- Carries two small servo motors in a robot's forearm and closes the oil-filled gear room in front of them.
- Datum: the forearm's end face, with x outward from the arm's axis and z up. The forearm's joint face covers x = 21 to 103, the wrist's x = 21 to 105.5, and both z = ±70.
- Motor axes at (56.2, 28) and (59.2, -28). Each motor is 55 square, with a pilot Ø40 x 2.5 and four M4 screws on Ø63. Its Ø22 pinion passes forward.
- The gears that the pinions drive start 11 mm ahead of the forearm's face.
- The wrist is held on by six M5 screws that pass through here, at x = 33, 64, 94 and z = ±64.5. Two 4 mm dowels, pressed into the forearm, pass at (48, -64.5) and (79, 64.5).
- An O-ring in the wrist's face seals against this part, round the gear room. Another in each motor's face, 43 x 2, seals against it round the pilot.
- Worst load: 353 N, 280 mm ahead.
- Both neighbours are aluminium castings. 3,000 a year.

The part is flat and sits between two aluminium castings, so it is laser-cut from 6061 plate, which expands with them. Pilots, threads and dowel holes are then milled in one set-up, as the motor positions set the gear mesh.

The thickness is 10 mm. The gears ahead allow less than 11. The motors' M4 threads must stay blind, because oil lies on the far side: their drill ends 9.1 mm deep and leaves 0.9 mm.

Each motor gets a Ø40 H7 pilot, 3 mm deep, then a Ø26 hole that its 22 mm pinion passes. The face round the gear room stays plain for the O-ring.

The plate slides on over the forearm's pressed dowels, but its dowel holes are drawn at 4.00 mm, the press size, which leaves no slip. They must be changed to 4.02 mm before the plate is made.

The load tips the joint with 353 × 0.28 = 99 N m, at worst across its narrow side. The two farthest M5 screws then carry about 0.5 kN each, so strength doesn't govern the plate.

The model, in CadQuery:

```python
"""Motor plate. y runs forward, and the forearm's end face lies at y = 560; x and z are the brief's."""

import math
import cadquery as cq

LEAD_IN = 0.8
PITCH = {4: 0.7}
TAP_DRILL = {4: 3.3}
CLEAR = {5: 5.5}
DRILL_POINT = math.tan(math.radians(20)) / 2  # of a 140 degree drill, for each mm of diameter


def tapped(d, depth):
    """The solid that a tapped hole takes away, with its mouth at the origin and its tip towards -z."""
    drill, deep = TAP_DRILL[d], depth + 2 * PITCH[d]
    return (
        cq.Workplane("XZ")
        .polyline([
            (0, -deep - drill * DRILL_POINT),
            (drill / 2, -deep),
            (drill / 2, -depth),
            (d / 2, -depth),
            (d / 2, 0.2),
            (0, 0.2),
        ])
        .close()
        .revolve(360, (0, 0, 0), (0, 1, 0))
        .val()
    )


def centres(module, a, b):
    return module * (a + b) / 2


MOTOR_PILOT = 40
MOTOR_PCD = 63
MOTOR_SCREW = 4
MOTOR_PINION = 20
ARM_END = 560
BEAM_IN = 21
BEAM_OUT = 103
BEAM_HALF = 70
MOTOR_PLATE_T = 10
ROOM_HALF = 59  # 3.5 clear of the wrist motors, as cast
SCREW_ROW = (ROOM_HALF + BEAM_HALF) / 2
WRIST_SCREWS = [(x, z) for x in (33, 64, 94) for z in (-SCREW_ROW, SCREW_ROW)]
WRIST_DOWELS = [(48, -SCREW_ROW), (79, SCREW_ROW)]
WRIST_WHEEL = 30
HYPOID_OFFSET = 19
MOTOR_Z = 28
HYPOID_AT = {"J5": (79.5, HYPOID_OFFSET), "J6": (82.5, -HYPOID_OFFSET)}
MOTOR_IN = math.sqrt(centres(1, MOTOR_PINION, WRIST_WHEEL) ** 2 - (MOTOR_Z - HYPOID_OFFSET) ** 2)
WRIST_MOTOR_AT = [(x - MOTOR_IN, math.copysign(MOTOR_Z, z)) for x, z in HYPOID_AT.values()]
SCREW_OFFSET = MOTOR_PCD / 2 * math.cos(math.radians(45))
MOTOR_SCREWS = [
    (x + i * SCREW_OFFSET, z + k * SCREW_OFFSET)
    for x, z in WRIST_MOTOR_AT
    for i in (-1, 1)
    for k in (-1, 1)
]
WRIST_JOINT = (BEAM_IN, BEAM_OUT + 2.5, -BEAM_HALF, BEAM_HALF, 8)

x0, x1, z0, z1, corner = WRIST_JOINT
end_face = cq.Workplane("XZ", origin=(0, ARM_END, 0))

plate = (
    end_face
    .moveTo((x0 + x1) / 2, (z0 + z1) / 2)
    .rect(x1 - x0, z1 - z0)
    .extrude(-MOTOR_PLATE_T)
    .edges("|Y")
    .fillet(corner)
)

# pinion holes and motor pilots
plate = (
    plate.copyWorkplane(end_face)
    .pushPoints(WRIST_MOTOR_AT)
    .cboreHole(26, MOTOR_PILOT, 3)
    .faces("<Y")
    .edges(cq.selectors.RadiusNthSelector(-1))
    .chamfer(LEAD_IN)
)

# dowel holes and wrist screws
plate = (
    plate.copyWorkplane(end_face)
    .pushPoints(WRIST_DOWELS)
    .hole(4)
    .pushPoints(WRIST_SCREWS)
    .hole(CLEAR[5])
)

# motor screws
thread = tapped(MOTOR_SCREW, 7.1)  # blind, as oil lies behind them
threads = (
    cq.Workplane("XZ", origin=(0, ARM_END, 0))
    .pushPoints(MOTOR_SCREWS)
    .eachpoint(lambda loc: thread.moved(loc), useLocalCoordinates=True)
)

result = plate.cut(threads)
```
